- Lies on a metal shuttle base and locates four cell nests. Cells are charged: no conductive path to the base.
- Datum: the base's centre line, rear edge and top. The base is 518 mm wide; its front edge lies 127.5 mm forward on the left and 118.8 on the right, stepping at x = -12. Beyond x = ±225 it reaches only 104 forward.
- Nests: 75.7 wide, 111 long, flush with the front edges, at x = -177.5, -76.5, 45.5 and 167.5; undersides 3 mm up, tops 16.
- Under each nest: M4 screws 36 and 80 behind its front edge, and an 8 mm sensor beam at 70.
- Tool insulators: 24 mm wide, reaching 22 behind the front edge, centred 3.5 right of each nest.
- Two flanged bushes, 26 mm across, at x = ±231, 80.5 forward; the plate must lift over them.
- Load: 25 N a nest.
- 20 a year.

Phenolic laminate insulates and can be milled from sheet of the finished thickness, here 16 mm, so its top needs no facing.

Four channels, 76 mm wide, take the nests with 0.3 mm of play. Their 3 mm floors separate the nests from the metal base, and the ribs left between them keep each nest in line. The load of 25 N a nest goes straight down through the floor.

The outline follows the base's stepped front, so the tools in front stay clear. Openings 26 mm wide and 27 mm long surround the tool insulators; with a nest off, its tools can be lifted out without removing this plate.

Outside the nests the plate drops to 7 mm. Holes of 27 mm there pass over the 26 mm bush flanges. The nests' own screws go through clearance holes into the base and clamp the plate too, so it needs no fixings of its own.

The part in build123d (millimetres):

```python
"""Nest plate. The origin lies on the base's centre line and top, 112 mm forward of its rear edge; +y points to the rear."""

from build123d import *

UP = (0, 0, 1)
SIDES = (-1, 1)
CLEAR = {3: 3.4, 4: 4.5, 5: 5.5, 6: 6.6, 8: 9}
BRIDGE_T = 15
HEAD_X = (-174, -73, 49, 171)
GUIDE = {12: (12, 8, 25, 27, 45.4, 13, 20, 20), 15: (15, 10, 40, 32, 42, 16, 25, 20)}
RAIL_GROOVE = 1
CARRIER_T = 10
ROD_Y = RAIL_GROOVE - GUIDE[12][5] - CARRIER_T / 2
PAD_W = 9
PAD_Y = -11
BLADE_X = 7
SEAT_FLOOR = 2.6
SEAT_PIP = (1.6, 2.5, 0.2)
CUT_LINE = -CARRIER_T / 2 - SEAT_FLOOR - SEAT_PIP[2]
BASE_LO = 802
BASE_T = 12
BASE_EAR, NEST_PLATE_W, NEST_RISE_W = 225, 495, 438
NEST_EAR_T, NEST_TOP = 7, 830
BASE_TOP = BASE_LO + BASE_T
NEST_W, NEST_LO, NEST_X = 76, 817, [x - 3.5 for x in HEAD_X]
DIE_L = 14
DIE_BACK = 4
DIE_REACH = DIE_L + DIE_BACK
INSULATOR_W = 10
TONGUE_L = 22
FLAT_FRONT, CUT_FRONT = ROD_Y + PAD_Y - PAD_W / 2 - 1 + DIE_REACH, ROD_Y + CUT_LINE + DIE_REACH
FRONTS = (FLAT_FRONT, FLAT_FRONT, CUT_FRONT, CUT_FRONT)
BASE_STEP_X, BASE_EAR_Y = -12, 8
BASE_BACK = 112
NEST_SCREWS = (36, 80)
NEST_EYE, EYE_D = 70, 8.5
LOCK_X = 231
BUSH_FLANGE = (26, 3)
GUIDED = (64, 33, 58)
BAR_Y = BRIDGE_T + GUIDED[1] / 2


def about(middle, width):
    return middle - width / 2, middle + width / 2


def block(x, y, z, mode=Mode.ADD):
    """A box between the limits x, y and z; a single number is a width about the middle."""
    spans = [sorted(v) if isinstance(v, tuple) else (-v / 2, v / 2) for v in (x, y, z)]
    with Locations(tuple(lo for lo, _ in spans)):
        Box(*(hi - lo for lo, hi in spans), align=Align.MIN, mode=mode)


def boss(spots, way, d, length, mode=Mode.ADD):
    with Locations(*(Plane(spot, z_dir=way) for spot in spots)):
        Cylinder(d / 2, length, align=(Align.CENTER, Align.CENTER, Align.MIN), mode=mode)


def drill(spots, way, d, depth):
    boss(spots, way, d, depth, Mode.SUBTRACT)


def slab(plane, spots, size, r, height, mode=Mode.ADD):
    """Rectangles with round corners, raised from a plane or sunk into it."""
    with BuildSketch(plane) as outline:
        with Locations(*spots):
            RectangleRounded(*size, r)
    extrude(outline.sketch, height, dir=plane.z_dir, mode=mode)


def prism(plane, corners, height, mode=Mode.ADD):
    """A raised outline; a third number at a corner rounds it."""
    with BuildSketch(plane) as outline:
        Polygon(*(c[:2] for c in corners), align=None)
        for u, v, r in (c for c in corners if len(c) == 3):
            fillet(outline.vertices().sort_by_distance((u, v, 0))[0], r)
    extrude(outline.sketch, height, dir=plane.z_dir, mode=mode)


NEST_BOLTS = [(x, y + k) for x, y in zip(NEST_X, FRONTS) for k in NEST_SCREWS]
NEST_EYES = [(x, y + NEST_EYE) for x, y in zip(NEST_X, FRONTS)]

half, back, height, r = NEST_PLATE_W / 2, BASE_BACK - 4, NEST_TOP - BASE_TOP, 5
ear, rise = BASE_EAR_Y + 4, NEST_RISE_W / 2
with BuildPart() as plate:
    prism(Plane.XY, [
        (-half, back, r), (-half, ear, r), (-BASE_EAR, ear, r), (-BASE_EAR, FLAT_FRONT, r), (BASE_STEP_X, FLAT_FRONT, 3),
        (BASE_STEP_X, CUT_FRONT, r), (BASE_EAR, CUT_FRONT, r), (BASE_EAR, ear, r), (half, ear, r), (half, back, r),
    ], height)
    for s in SIDES:
        block((s * rise, s * half), 3 * back, (NEST_EAR_T, height), Mode.SUBTRACT)
    for x in NEST_X:
        block(about(x, NEST_W), 3 * back, (NEST_LO - BASE_TOP, height), Mode.SUBTRACT)
    drill(NEST_BOLTS, UP, CLEAR[4], height)
    drill(NEST_EYES, UP, EYE_D, height)
    slab(Plane.XY, zip(HEAD_X, FRONTS), (2 * BLADE_X + INSULATOR_W + 2, 2 * (TONGUE_L + r)), r, height, Mode.SUBTRACT)  # the dies lift out once their nest is off
    drill([(s * LOCK_X, BAR_Y, 0) for s in SIDES], UP, BUSH_FLANGE[0] + 1, height)  # it lifts off over the bushes

result = plate.part
```
